On a tile gripper, a camera sits at each end of a flat rail. A tube protects the camera's cable along the rail, and this part holds the tube's inner end.

- Datum: the rail's top face and its centre line. The rail is 56 mm wide and 8 mm thick.
- The tube is 25 mm outside and lies over the centre line, parallel to the rail, with its axis 24 mm up. Its far end sits on a spigot of the camera.
- The rail has two 5.5 mm holes for screws from below, 20 mm to either side of the centre line.
- A hood's wall stands 22 mm inward from the line of these holes; the cable comes out of it and enters the tube here.
- Vibration motors run on the same gripper. Splashes of adhesive.
- Two per robot, 120 a year.

A plain block milled from 6061 flat bar is the quickest part to make here: three holes, and no bends or welds that could shift the tube's height.

It is 56 mm wide like the rail, 56 mm high and 30 mm long, which leaves 7 mm to the hood's wall for the cable. The 25.1 mm bore runs right through at 24 mm up, so the cable enters from behind. It gives the tube 30 mm of seat and just enough gap for glue, which does not work loose under vibration as a clamp screw could.

Two M5 threads, 15 mm deep, come up from below on either side of the bore. At 20 mm from the middle they keep about 7 mm of metal to it. Black anodising protects the surface from the alkaline splashes only for a while, so they should be wiped off.

CAD program (CadQuery, mm):

```python
"""Conduit block."""

import cadquery as cq

ADAPTER_H = 46
CONDUIT_Z = -14
RAIL_T = 8
CLAMP_SCREWS = [(0, -20), (0, 20)]

clamp = (
    cq.Workplane("XY")
    .box(30, 56, 56, centered=(True, True, False))
    .faces(">X")
    .workplane(origin=(0, 0, CONDUIT_Z + ADAPTER_H - RAIL_T))
    .hole(25.1)
    .faces("<Z")
    .workplane(origin=(0, 0, 0))
    .pushPoints(CLAMP_SCREWS)
    .hole(5, 15)
)

result = clamp
```
